We need the rail that carries both fingers of a small air gripper. Take the centre of the housing's front face as datum, x along the travel, z outward.

The housing offers four M2.5 threads at (±13.5, ±8.8) and two 2.5 mm dowels at (0, ±8), standing 2.4 mm proud. The fingers are 8 mm wide, reach down to z = 2.2 and move 3 mm each, between x = 0 and ±20. Each runs on two rows of 2 mm balls centred at y = ±4.1, z = 6.4, without play. An end ball presses up to 69 N at 45 degrees, before preload.

Two levers, 3.6 mm thick and up to 5.5 mm wide, come up from pivots at x = ±10, z = -5 and swing 9.5 degrees each way. Stay within 45 x 27 mm. Dry factory air; 3,000 a year.

The ball load settles the steel and the groove. On a flat flank, 69 N on a 2 mm ball gives about 5,600 MPa, too much for any race. So each race is a Gothic arch of 1.04 mm radius, in 100Cr6 at 60 HRC. The block is milled soft, hardened, then ground on back, face and races, and oiled against rust. It isn't plated: a nickel layer would flake under the balls and upset their fit.

It measures 40 x 24 x 8 mm. The channel is 8.4 mm wide, which leaves 0.2 mm beside each finger, and 6 mm deep, which leaves a 2 mm floor. Two windows of 10.4 x 4.4 mm let the levers through with room to swing.

Counterbores 3.2 mm deep sink the screw heads below the face. One dowel fits a round hole. The other fits a slot 3.3 mm long, pointing at the first, so it only sets the angle and the dowels' spacing can vary. Coned mouths at the race ends let the balls in.

The part in build123d (millimetres):

```python
"""Guide. Origin in the middle of its outer face, 8 mm outward of the brief's datum; z points outward."""

from math import radians, tan
from build123d import *

THICKNESS = 24
GUIDE_L = 40
GUIDE_T = 8
DRILL_POINT = 118
MOUTH = 0.2  # chamfer at a drilled hole, where no other is given
EDGE = 0.3  # lead-in at the dowel seats, windows and races
SHAFT_X = 10
GUIDE_CHAMFER = 0.5
CHANNEL_W, CHANNEL_DEPTH, CHANNEL_CHAMFER, CHANNEL_R = 8.4, 6, 0.3, 0.76
WINDOW_L, WINDOW_W, WINDOW_R = 10.4, 4.4, 1.7  # one for each lever
SCREW_X, SCREW_Y = 13.5, 8.8
SCREW_HOLE_D, COUNTERBORE_D, COUNTERBORE_DEPTH, COUNTERBORE_CHAMFER = 2.9, 5, 3.2, 0.15
SCREW_PLACES = [(sx * SCREW_X, sy * SCREW_Y) for sx, sy in ((-1, 1), (1, 1), (1, -1), (-1, -1))]
DOWEL_D = 2.5
DOWEL_PLACES = [(0, 8), (0, -8)]
DOWEL_REAM, DOWEL_DRILL = 4, 4.6
DOWEL_SLIP_D = DOWEL_D + 0.02
DOWEL_SLOT_L, DOWEL_SLOT_DEPTH = 3.3, 3  # the second dowel only clocks the guide
FINGER_W = 8
BALL_D = 2
PRELOAD = 0.002  # each finger's races are gauged in its guide, and filled with the gauge of ball that is this much too large
ARCH_R, CONTACT_ANGLE = 0.52 * BALL_D, 45
ARCH_SHIFT = ARCH_R - (BALL_D - PRELOAD) / 2  # of each flank's centre from the ball's
RACE_RELIEF_W, RACE_RELIEF = 0.5, 1.15  # a grease slit at each arch's root, its floor this far from the row's middle
RACE_SUNK = 1.6  # behind the guide face
RACE_Y = (FINGER_W + CHANNEL_W) / 4
UP = (Align.CENTER, Align.CENTER, Align.MIN)


def drilled(d, depth, seat_d=0, seat_depth=0, point=True, mouth=MOUTH):
    """The room of a hole from z = 0 downward: drilled d, opened to seat_d by tap or reamer, its mouth chamfered."""
    r, seat = d / 2, max(seat_d, d) / 2
    tip = r / tan(radians(DRILL_POINT / 2)) if point else 0
    step = [(seat, -seat_depth), (r, -seat_depth)] if seat > r else []
    rim = [(seat + mouth, 0), (seat, -mouth)] if mouth else [(seat, 0)]
    with BuildPart(mode=Mode.PRIVATE) as room:
        with BuildSketch(Plane.XZ):
            Polygon((0, 0), *rim, *step, (r, -depth), (0, -depth - tip), align=None)
        revolve(axis=Axis.Z)
    return room.part


def entering(point, normal):
    """The place of a hole at a point on a face."""
    return Plane(origin=point, z_dir=normal).location


def pilot(d):
    """The drill that goes before a reamer."""
    return round(d - 0.2, 1)


def race_section():
    """The room of both ball rows, seen along the guide: each row runs on two arcs in the guide and two in the finger."""
    with BuildSketch(mode=Mode.PRIVATE) as arches:
        Circle(BALL_D)
        for centre in PolarLocations(ARCH_SHIFT, 4, CONTACT_ANGLE).locations:
            with Locations(centre):
                Circle(ARCH_R, mode=Mode.INTERSECT)
        Rectangle(2 * RACE_RELIEF, RACE_RELIEF_W)
    with BuildSketch(mode=Mode.PRIVATE) as races:
        with Locations((RACE_Y, -RACE_SUNK), (-RACE_Y, -RACE_SUNK)):
            add(arches.sketch)
    return races.sketch


def race_mouths(length):
    """The room of the lead-ins at both ends of both races."""
    r = BALL_D / 2 + EDGE
    with BuildPart(mode=Mode.PRIVATE) as mouths:
        with Locations(*[entering((sx * length / 2, sy * RACE_Y, -RACE_SUNK), (-sx, 0, 0)) for sx in (1, -1) for sy in (1, -1)]):
            Cone(r, 0, r, align=UP)
    return mouths.part


dowel = drilled(pilot(DOWEL_D), DOWEL_DRILL, DOWEL_SLIP_D, DOWEL_REAM, mouth=EDGE)
counterbore = drilled(COUNTERBORE_D, COUNTERBORE_DEPTH, point=False, mouth=COUNTERBORE_CHAMFER)
with BuildPart() as guide:
    with BuildSketch() as outline:
        Rectangle(GUIDE_L, THICKNESS)
        chamfer(outline.vertices(), GUIDE_CHAMFER)
    extrude(amount=-GUIDE_T)
    chamfer(guide.edges().group_by(Axis.Z)[-1], GUIDE_CHAMFER)
    # channel, with a race in each flank
    with BuildSketch(Plane.YZ) as channel:
        half = CHANNEL_W / 2
        Polygon((-half - CHANNEL_CHAMFER, 0), (-half, -CHANNEL_CHAMFER), (-half, -CHANNEL_DEPTH),
                (half, -CHANNEL_DEPTH), (half, -CHANNEL_CHAMFER), (half + CHANNEL_CHAMFER, 0), align=None)
        fillet(channel.vertices().group_by(Axis.Y)[0], CHANNEL_R)
        add(race_section())
    extrude(amount=GUIDE_L / 2, both=True, mode=Mode.SUBTRACT)
    add(race_mouths(GUIDE_L), mode=Mode.SUBTRACT)
    # lever windows
    with BuildSketch():
        with GridLocations(2 * SHAFT_X, 0, 2, 1):
            RectangleRounded(WINDOW_L, WINDOW_W, WINDOW_R)
    extrude(amount=-GUIDE_T, mode=Mode.SUBTRACT)
    # a slot and a hole for the dowels
    with BuildSketch(Plane.XY.offset(-GUIDE_T)):
        with Locations(DOWEL_PLACES[1]):
            SlotOverall(DOWEL_SLOT_L, DOWEL_SLIP_D, rotation=90)
    extrude(amount=DOWEL_SLOT_DEPTH, mode=Mode.SUBTRACT)
    chamfer(guide.faces().sort_by(Axis.Z)[0].inner_wires().edges(), EDGE)
    with Locations(entering((*DOWEL_PLACES[0], -GUIDE_T), (0, 0, -1))):
        add(dowel, mode=Mode.SUBTRACT)
    with Locations(*SCREW_PLACES):
        Hole(SCREW_HOLE_D / 2)
        add(counterbore, mode=Mode.SUBTRACT)

result = guide.part
```
